Underside and tail of a welded outdoor robot hull; 200 a year. Datum: hull centre at ground level, x rearward, z up, mm.
- Join two side walls, 1.5 thick and 505 apart over their outer faces, along their lower edge: (x, z) = (-450, 205), (-416, 150), (430, 150), (505, 281), (505, 440).
- Ahead of x = -450, narrow to a nose plate 280 wide at x = -480, z = 254.
- End at the tail under the top panel, 1.2 thick, whose outer face slopes down from (x, z) = (425, 455) to (505, 440).
- Seat two heat sinks inside, at (x, y) = (253, -15) and (-253, 15): flange 236 x 244, fins 196 x 202 reaching down through the floor. Each has eight M6 fixings at x 0, ±109 and y 0, ±113 from its centre.
- Further M6 fixings at ±(100, -223.5), ±(260, -223.5), (170, 158) and (290, 158).
- Take a drain plug for a 10 mm hole.
- Carry two 9 kg drive units and a 6 kg battery; resist stones and standing water.

Water stands on this piece, so I want no seam across it. One blank of 1.5 mm DC01 is laser cut and folded three times, giving chin, floor, rear undercut and tail. At 200 a year that needs no press tool.

The sheet is 502 mm wide, so it fits between the walls and its edges butt against their inner faces for the weld.

Each heat sink gets a 200 x 208 mm window with 4 mm corners. That clears the fins by 2 mm at the ends and 3 mm at the sides, and leaves an 18 mm land all round under the flange for sealant.

Twenty-two 6 mm holes take pressed-in studs, so no loose screw passes through the floor. The 10 mm drain hole is in the level floor, its lowest face, near the middle.

The part in CadQuery (millimetres):

```python
"""Belly."""

import math
import cadquery as cq

SHEET = 1.5
SKIN = 1.2
HALF_W = 505 / 2
FLOOR_Z, TOP_Z = 150, 455
NOSE_X, NOSE_HALF_W, CHEEK_X = -480, 140, -450
CHIN_Z = 254
LEDGE_X = 425  # rear end of the level top
TAIL_X, TAIL_TOP_Z, TAIL_LOW_Z = 505, 440, 281
FLOOR_FRONT_X, FLOOR_REAR_X = -416, 430
CHEEK_LOW_Z = FLOOR_Z + (CHIN_Z - FLOOR_Z) * (CHEEK_X - FLOOR_FRONT_X) / (NOSE_X - FLOOR_FRONT_X)
INSIDE_Y = HALF_W - SHEET
DRAIN_AT, DRAIN_D = (0, -60), 10
SPROCKET_L, SPROCKET_FACE, SPROCKET_ROW = 46, -15, 11  # the teeth stand this far from one end
NUT_FACE = SPROCKET_FACE - SPROCKET_L
LONG_PLANE = NUT_FACE + SPROCKET_ROW
LONG_LANE = -LONG_PLANE - SHEET  # from the wall
WEAR_STRIP_AT = (180, LONG_LANE - 8)
WEAR_STRIP_STUDS = [(-80, -13), (80, -13)]
SINK_AT = (253, -15)
SINK_SIZE = (236, 244, 4)
SINK_FLANGE = 18
SINK_STUDS = [(a * (SINK_SIZE[0] - SINK_FLANGE) / 2, b * (SINK_SIZE[1] - SINK_FLANGE) / 2) for a in (-1, 0, 1) for b in (-1, 0, 1) if a or b]
CLIP_STUD = 6
LOOM_Y = 158
FLOOR_CLIP_X = (170, 290)

FLOOR_STUD_PLACES = [
    *[(s * (SINK_AT[0] + x), s * (SINK_AT[1] + y)) for s in (1, -1) for x, y in SINK_STUDS],
    *[(s * (WEAR_STRIP_AT[0] + x), s * (WEAR_STRIP_AT[1] + y - INSIDE_Y)) for s in (1, -1) for x, y in WEAR_STRIP_STUDS],
    *[(x, LOOM_Y) for x in FLOOR_CLIP_X],
]

# The sheet's outward side from nose to tail, as (x, z); the tail stops under the skin of the ledge
tail_end_z = TAIL_TOP_Z - SKIN * (TAIL_X - LEDGE_X) / math.hypot(TAIL_X - LEDGE_X, TOP_Z - TAIL_TOP_Z)
outer = [
    cq.Vector(x, z)
    for x, z in (
        (NOSE_X, CHIN_Z),
        (FLOOR_FRONT_X, FLOOR_Z),
        (FLOOR_REAR_X, FLOOR_Z),
        (TAIL_X, TAIL_LOW_Z),
        (TAIL_X, tail_end_z),
    )
]
normals = [cq.Vector(a.y - b.y, b.x - a.x).normalized() for a, b in zip(outer, outer[1:])]
inner = [
    p + (m + n) * (SHEET / (1 + m.dot(n)))
    for p, m, n in zip(outer, normals[:1] + normals, normals + normals[-1:])
]


def at_corners(corners):
    """A test for the edges across the sheet at the given (x, z) corners."""
    places = [cq.Vector(p.x, 0, p.y) for p in corners]
    return lambda edge: any((edge.Center() - p).Length < 0.01 for p in places)


# Bent sheet between the side walls
belly = (
    cq.Workplane("XZ")
    .polyline([p.toTuple()[:2] for p in outer + inner[::-1]])
    .close()
    .extrude(INSIDE_Y, both=True)
)
belly = belly.edges("|Y").filter(at_corners(outer[1:-1])).fillet(2 * SHEET)
belly = belly.edges("|Y").filter(at_corners(inner[1:-1])).fillet(SHEET)

# The chin narrows from the cheeks to the nose
chin_plane = cq.Plane(
    origin=(NOSE_X, 0, CHIN_Z),
    xDir=(0, 1, 0),
    normal=(normals[0].x, 0, normals[0].y),
)
cheek_l = math.hypot(CHEEK_X - NOSE_X, CHIN_Z - CHEEK_LOW_Z)
cheek = (
    cq.Workplane(chin_plane)
    .polyline([(NOSE_HALF_W, 0), (HALF_W, 0), (HALF_W, -cheek_l)])
    .close()
    .extrude(SHEET)
)
belly = belly.cut(cheek).cut(cheek.mirror("XZ"))

# Drain, sink openings and stud holes in the floor
floor = cq.Workplane("XY", origin=(0, 0, FLOOR_Z))
drain = floor.pushPoints([DRAIN_AT]).circle(DRAIN_D / 2).extrude(SHEET)
sinks = (
    floor.pushPoints([SINK_AT, (-SINK_AT[0], -SINK_AT[1])])
    .rect(SINK_SIZE[0] - 2 * SINK_FLANGE, SINK_SIZE[1] - 2 * SINK_FLANGE)
    .extrude(SHEET)
    .edges("|Z")
    .fillet(4)
)
studs = floor.pushPoints(FLOOR_STUD_PLACES).circle(CLIP_STUD / 2).extrude(SHEET)

result = belly.cut(drain).cut(sinks).cut(studs)
```
